We need the visible shell of a miniature dial gauge that hangs on a gas fitting, so weight counts: at most 12 g. Measure from its rear edge, forward.

The rear edge sits on a stainless base and is laser welded all round. A 24.36 mm spigot on the base, 0.8 mm high, centres it. The works, dial and window rim inside are 24.2 mm across. The front of the window's rim is at 16.1, and an O-ring, 21 x 1.5 mm, lies on it and must be squeezed to 1.2 mm. The window's pane is 20.8 mm across and ends at 17.3. The dial's scale is 18.4 mm across and must be seen whole, also from a little to one side.

The shell sees no gas pressure. Outside diameter at most 30 mm, polished, with a crisp front edge. Indoors, 3,000 a year, no drawing dies.

It never meets the process gas, so 304 is enough, and it welds well to the base. I turn it from tube: that needs no die, and drawing would not give so crisp a front edge.

The bore is 24.4 mm, an easy fit on the spigot and the works. With 26 mm outside, the wall is 0.8 mm at both ends. That keeps the shell at about 8.5 g and still gives the laser an edge to melt.

The front is a lip 0.5 mm thick, with its inner face at 17.3. That leaves 1.2 mm for the O-ring, a squeeze of a fifth. The lip's opening is 21.2 mm, so the lip covers most of the O-ring and leaves 1.4 mm of view round the scale.

The front edge has a 0.5 mm radius. Between a 3.2 mm front band and a 0.8 mm rear band, the outside is relieved to 25.8 mm. The whole outside is polished.

The part in FreeCAD (millimetres):

```python
"""Case."""

import math

import FreeCAD as App
import Part
from FreeCAD import Vector

EDGE = 0.2
CASE_D, DEPTH, CASE_BORE, CASE_ROUND = 26, 19, 24.4, 0.5
WAIST_D, BEZEL_L, SEAM_L, WAIST_RAMP = 25.8, 3.2, 0.8, 0.3  # between the front band and the weld seam
OPENING, LIP_T = 21.2, 0.5
RIM_T = 1.2
CASE_L = DEPTH - RIM_T


def pt(d, z):
    """The profile point at this diameter and height."""
    return Vector(d / 2, 0, z)


round_start = pt(CASE_D, CASE_L - CASE_ROUND)
round_mid = pt(
    CASE_D - 2 * CASE_ROUND * (1 - math.sqrt(0.5)),
    CASE_L - CASE_ROUND * (1 - math.sqrt(0.5)),
)
round_end = pt(CASE_D - 2 * CASE_ROUND, CASE_L)

outside = Part.makePolygon([
    pt(CASE_BORE, 0),
    pt(CASE_D, 0),
    pt(CASE_D, SEAM_L),
    pt(WAIST_D, SEAM_L + WAIST_RAMP),
    pt(WAIST_D, CASE_L - BEZEL_L - WAIST_RAMP),
    pt(CASE_D, CASE_L - BEZEL_L),
    round_start,
])
corner = Part.Arc(round_start, round_mid, round_end).toShape()
inside = Part.makePolygon([
    round_end,
    pt(OPENING + EDGE, CASE_L),
    pt(OPENING, CASE_L - EDGE / 2),
    pt(OPENING, CASE_L - LIP_T),
    pt(CASE_BORE, CASE_L - LIP_T),
    pt(CASE_BORE, 0),
])

profile = Part.Face(Part.Wire(outside.Edges + [corner] + inside.Edges))
case = profile.revolve(Vector(0, 0, 0), Vector(0, 0, 1), 360)

result = case
Part.show(result)
```
